- Pads the inside of the metal band that runs round the back of an exoskeleton wearer's pelvis.
- Datum: the hip axis, midway between the hips.
- Band: a U, 344 mm wide outside and 9.5 mm thick, its back 131 mm behind the axis, with corners of 86 mm outer radius. It spans heights of 85 to 185 mm behind the axis and 85 to 170 mm ahead of it; at the sides, ears within 25 mm of the axis rise to 212 mm.
- Screw heads lie flush in its inner face, up to 21 mm ahead of the axis. A strap slot begins 43 mm ahead and must stay open.
- Closed fastening tape, 1.5 mm thick, holds the pad to the band; it comes off for washing.
- Wearers have no feeling here and lean on it for two hours at a time.
- One per device, 100 a year.

Without feeling in the skin, the wearer must not lean on a metal edge, so the pad is taller than the band behind. At the back it reaches from 60 to 200 mm, 25 mm below the band and 15 mm above. Toward the sides its edges run smoothly to 85 and 212 mm, which covers the ears without pressing on the thighs when the wearer sits.

One piece goes all the way round, so there is no joint at the corners, where the band is nearest the bones. It ends 30 mm ahead of the hip axis. That covers every screw head and leaves 13 mm to the strap slot.

I use foam 10 mm thick. It is cut flat, about 540 mm long, and set over a form. Its outer face follows the tape at 75 mm radius in the corners and its inner face comes to 65 mm; forming keeps it from wrinkling there or springing off its tape.

CAD program (CadQuery, mm):

```python
"""Back pad."""

from math import atan2, cos, pi, sin, tan
import cadquery as cq

BAND_X = 172
BAND_T = 9.53
BAND_BACK = 131
BAND_R = 86
BAND_Z = (85, 170)
EAR_TOP = 212
BACK_PAD_T = 10
BACK_PAD_Z = (60, 200)
TAPE_T = 1.5


def stretches(line):
    """The straights and arcs of a line."""
    points = [cq.Vector(p[0], p[1]) for p in line]
    headings = [atan2((b - a).y, (b - a).x) for a, b in zip(points, points[1:])]
    found, here = [], points[0]
    for k in range(1, len(line) - 1):
        turn, r = (headings[k] - headings[k - 1] + pi) % (2 * pi) - pi, line[k][2]
        straight = (here, headings[k - 1], (points[k] - here).Length - r * tan(abs(turn) / 2), 0)
        arc = (spot(straight, 1), headings[k - 1], r * abs(turn), turn / abs(turn) / r)
        found += [straight, arc]
        here = spot(arc, 1)
    return found + [(here, headings[-1], (points[-1] - here).Length, 0)]


def spot(stretch, share, offset=0):
    start, heading, length, curve = stretch
    now = heading + curve * length * share
    if curve:
        run = cq.Vector(sin(now) - sin(heading), cos(heading) - cos(now)) * (1 / curve)
    else:
        run = cq.Vector(cos(now), sin(now)) * (length * share)
    return start + run + cq.Vector(sin(now), -cos(now)) * offset


def blend(v, v0, v1):
    """Runs smoothly from 0 at v0 to 1 at v1."""
    t = min(max((v - v0) / (v1 - v0), 0), 1)
    return t * t * (3 - 2 * t)


def both_sides(half):
    """A line that is symmetric in x, from its half toward +x."""
    return [(-p[0], *p[1:]) for p in half[::-1] if p[0]] + list(half)


BACK_PAD_LINE = both_sides([(BAND_X, BAND_BACK, BAND_R), (BAND_X, -30)])
BACK_PAD = (BAND_T + TAPE_T, BAND_T + TAPE_T + BACK_PAD_T)


def back_edges(x):
    share = blend(abs(x), 165, 80)
    return BAND_Z[0] + (BACK_PAD_Z[0] - BAND_Z[0]) * share, EAR_TOP + (BACK_PAD_Z[1] - EAR_TOP) * share


pad = cq.Workplane("XY")
for stretch in stretches(BACK_PAD_LINE):
    start, heading, length, curve = stretch
    count = max(4 if curve else 1, round(length / 8))
    sections = []
    for k in range(count + 1):
        a, b = [spot(stretch, k / count, o) for o in BACK_PAD]
        low, high = back_edges(spot(stretch, k / count).x)
        corners = [(a.x, a.y, low), (b.x, b.y, low), (b.x, b.y, high), (a.x, a.y, high)]
        sections.append(cq.Wire.makePolygon([cq.Vector(*p) for p in corners], close=True))
    pad = pad.union(cq.Workplane(obj=cq.Solid.makeLoft(sections)), clean=False)

result = pad
```
